Children load this pull-out rack of a toy dishwasher with plates and tumblers. Sizes in mm, y back from the cabinet's front edge.
- It slides in two grooves, 5 high and 6 deep, whose floors are 244 apart. They run from y = 18 to 198, where a back panel stops the rack. The closed door needs the space in front of y = 0.
- Plates of 137 × 9 stand upright in it, well apart, and lift straight out.
- The underside of another rack is 142 above this one's underside; the cabinet floor is 33 below it.
- Tumblers with a 42 foot stand on it.
- A child pulls it with one finger and may press 30 N on its front edge when it is drawn 100.
- No splinters or sharp edges.

Make 5,000 a year.

What holds a plate upright here is a slot, so the rack can stay a flat board: 4 mm plywood, routed and varnished, 243 × 190 mm. That leaves 0.5 mm at each side, 1 mm in the groove's height and 8 mm behind the door.

The slots are 78 long and 9.5 wide. A 137 mm plate sinks until its rim lies on both ends, 12 mm below the top face, with 0.5 mm of play across its thickness. It stands 13 mm under the rack above, so it lifts out with 1 mm to spare.

There are two columns of six, 29 mm apart. The 19.5 mm webs between them carry the tumblers. A large plate is wider than its column, so each row takes one. The front slots double as finger holds.

Pressed at the front when drawn 100 mm, the board bends over the grooves' ends. Across a pair of slots 87 mm of width remains: 30 × 110 / 232 = 14 MPa, which plywood stands. Outer corners are rounded to 5 mm.

Rounding the outline alone, by 1 mm, would miss the need for no splinters or sharp edges: the router leaves the slots' edges square, even where a finger pulls. So the edges of all twelve slots are rounded 0.5 mm on both faces and sanded ahead of the varnish; a plate sinks only 0.2 mm deeper than it would between square edges.

The part in FreeCAD (millimetres):

```python
"""Lower rack. y = 0 is its own front edge, 8 mm behind the cabinet's when pushed in; z = 0 is its underside."""

import FreeCAD as App
import Part
from FreeCAD import Vector

T = 9
WIDTH = 280
INNER_X = WIDTH / 2 - T
PLAY = 0.5
RACK_T, RACK_R, SLOT_W, SLOT_R, SMALL_R = 4, 5, 9.5, 4, 1
SLOT_EDGE_R = 0.5  # on both faces, sanded before varnishing: fingers pull here
RUNNER_W = 15
TRACK_DEEP = 6
RUNNER_WEB = RUNNER_W - TRACK_DEEP
RACK_W = 2 * (INNER_X - RUNNER_WEB - PLAY)
LOWER_L = 190
LOWER_ROWS = 6
SLOT_PITCH, SLOT_FIRST, LOWER_SLOT_L, LOWER_COLUMNS = 29, 24, 78, (-53, 53)


def slots(columns, rows):
    return [(x, SLOT_FIRST + SLOT_PITCH * k) for x in columns for k in range(rows)]


def rounded_box(length_x, length_y, radius, corner):
    box = Part.makeBox(length_x, length_y, RACK_T, corner)
    upright = [e for e in box.Edges if abs(e.CenterOfMass.z - RACK_T / 2) < 1e-4]
    return box.makeFillet(radius, upright)


def face_edges(shape):
    """Edges that lie in the underside or the top."""
    return [e for e in shape.Edges if abs(abs(e.CenterOfMass.z - RACK_T / 2) - RACK_T / 2) < 1e-4]


width = RACK_W
length = LOWER_L
slot_places = slots(LOWER_COLUMNS, LOWER_ROWS)
slot_length = LOWER_SLOT_L

slot = rounded_box(slot_length, SLOT_W, SLOT_R, Vector(-slot_length / 2, -SLOT_W / 2, 0))
slot_cutters = [slot.translated(Vector(x, y, 0)) for x, y in slot_places]
# Takes in the slots' edges, but not the outline's, which are rounded before the slots are cut
slot_zone = App.BoundBox(RACK_R - width / 2, RACK_R, -1, width / 2 - RACK_R, length - RACK_R, RACK_T + 1)

rack = rounded_box(width, length, RACK_R, Vector(-width / 2, 0, 0))
rack = rack.makeFillet(SMALL_R, face_edges(rack))
rack = rack.cut(slot_cutters)
rack = rack.makeFillet(SLOT_EDGE_R, [e for e in face_edges(rack) if slot_zone.isInside(e.CenterOfMass)])

result = rack
Part.show(result)
```
